For steering a model car, one link runs from the servo to the rack, usually on a ball stud that needs a 2.5 mm hole; some users hook in a wire through 1.5 mm instead. The arm should offer radii between 11 and 19 mm on one side only, because a chassis part may stand close behind the shaft, 9 mm from its axis. Torque is 1.27 N·m at stall, reversing constantly. The shaft has a 25-tooth, 5.9 mm spline, 3.8 mm long above the case's top, and takes an M3 × 6 screw with a 4.8 mm head. Make 50,000 a year.

A ball stands off the arm's face, so the pull twists the arm as well as bending it. I make the plate 2.6 mm thick and keep it 7.6 mm wide right out to the round tip, which leaves at least 2.5 mm beside each stud hole.

The stud holes are at 11 and 18.4 mm, and a 1.5 mm wire hole lies between them at 14.7 mm. A stall at the outer hole is 69 N and bends the section at the inner hole to about 18 MPa, low enough for PA6-GF30 under reversing load.

Round the shaft the plate is a 13 mm disc, so only 6.5 mm reaches backward. It runs into the arm with 15 mm radii. The moulded socket is 0.03 mm tight and 3.2 mm deep. A 0.6 mm recess takes part of the screw's head and leaves a 1.4 mm web.

The part in CadQuery (millimetres):

```python
"""Single horn."""

from math import acos, asin, cos, pi, radians, sin, tan
import cadquery as cq

DRAFT = 0.5
EDGE = 0.1  # the socket's lead-in runs past the serrations' root and tip by this much
SPLINE_TEETH = 25
SPLINE_D = 5.9
SPLINE_ROOT_D = 5.3
SINGLE_HORN = (2.6, 8.8, 5.2)
HORN_SOCKET_DEPTH = 3.2
HORN_GRIP = 0.03  # a thumb's push onto the spline
HORN_WEB = 1.4
HORN_SCREW_HOLE = 3.2
HORN_HEAD_RECESS = 5.6
HORN_EDGE = 0.3
LINK_HOLE_D = 1.5
BALL_HOLE_D = 2.5
HOLE_RING = (3.4, 0.15)
SINGLE_HOLES = [11 + 3.7 * k for k in range(3)]
SINGLE_ROOT_D = 13
SINGLE_TIP_D = 7.6
SINGLE_WAIST = 12.5
SINGLE_BLEND = 15


def polar(radius, angle):
    return radius * cos(angle), radius * sin(angle)


def level(z):
    return cq.Workplane("XY", origin=(0, 0, z))


def spline_outline(grip=0):
    """The 25 serrations of the output shaft and of the horns."""
    pitch = 2 * pi / SPLINE_TEETH
    corners = [(SPLINE_ROOT_D, -0.42), (SPLINE_D, -0.1), (SPLINE_D, 0.1), (SPLINE_ROOT_D, 0.42)]
    return [polar((d - grip) / 2, (k + part) * pitch) for k in range(SPLINE_TEETH) for d, part in corners]


def horn(outline, sizes, link_holes, ball_holes):
    """A horn as it lies, hub up: a plate with link holes, and a hub with the spline's socket."""
    thick, hub_d, height = sizes
    hub_foot = hub_d / 2 + (height - thick) * tan(radians(2 * DRAFT))
    hub = level(thick).circle(hub_foot).extrude(height - thick, taper=2 * DRAFT)
    socket = level(height - HORN_SOCKET_DEPTH).polyline(spline_outline(HORN_GRIP)).close().extrude(HORN_SOCKET_DEPTH)
    lead_in = 2 * EDGE + HORN_EDGE
    cone = cq.Solid.makeCone(
        SPLINE_ROOT_D / 2 - EDGE, SPLINE_D / 2 + EDGE, lead_in, pnt=cq.Vector(0, 0, height - lead_in)
    )
    recess = round(height - HORN_SOCKET_DEPTH - HORN_WEB, 2)

    piece = outline.extrude(thick).faces(">Z").edges().fillet(HORN_EDGE)
    piece = piece.union(hub)
    piece = piece.edges(cq.selectors.NearestToPointSelector((0, 0, thick))).fillet(HORN_EDGE)
    piece = piece.faces(">Z").edges().fillet(HORN_EDGE)
    piece = piece.cut(socket).cut(cq.Workplane(obj=cone))
    piece = piece.copyWorkplane(level(height)).hole(HORN_SCREW_HOLE)
    piece = piece.cut(level(0).circle(HORN_HEAD_RECESS / 2).extrude(recess))
    piece = piece.copyWorkplane(level(thick)).pushPoints(link_holes).cboreHole(LINK_HOLE_D, *HOLE_RING)
    return piece.copyWorkplane(level(thick)).pushPoints(ball_holes).hole(BALL_HOLE_D)


def make_single_horn():
    root, tip, reach = SINGLE_ROOT_D / 2, SINGLE_TIP_D / 2, SINGLE_HOLES[-1]
    to_waist = (SINGLE_WAIST**2 + tip**2) ** 0.5
    angle = asin(tip / to_waist) + acos(root / to_waist)
    x, y = polar(root, angle)
    # the blend at the waist, between the flank and the arm's straight side
    turn = pi / 2 - angle
    trim = SINGLE_BLEND * tan(turn / 2)
    blend_x, blend_y = SINGLE_WAIST - trim * cos(turn), tip + trim * sin(turn)
    outline = (
        cq.Workplane("XY")
        .moveTo(x, y)
        .lineTo(blend_x, blend_y)
        .tangentArcPoint((SINGLE_WAIST + trim, tip), relative=False)
        .lineTo(reach, tip)
        .threePointArc((reach + tip, 0), (reach, -tip))
        .lineTo(SINGLE_WAIST + trim, -tip)
        .tangentArcPoint((blend_x, -blend_y), relative=False)
        .lineTo(x, -y)
        .threePointArc((-root, 0), (x, y))
        .close()
    )
    holes = [(r, 0) for r in SINGLE_HOLES]
    return horn(outline, SINGLE_HORN, holes[1:2], holes[::2])


result = make_single_horn()
```
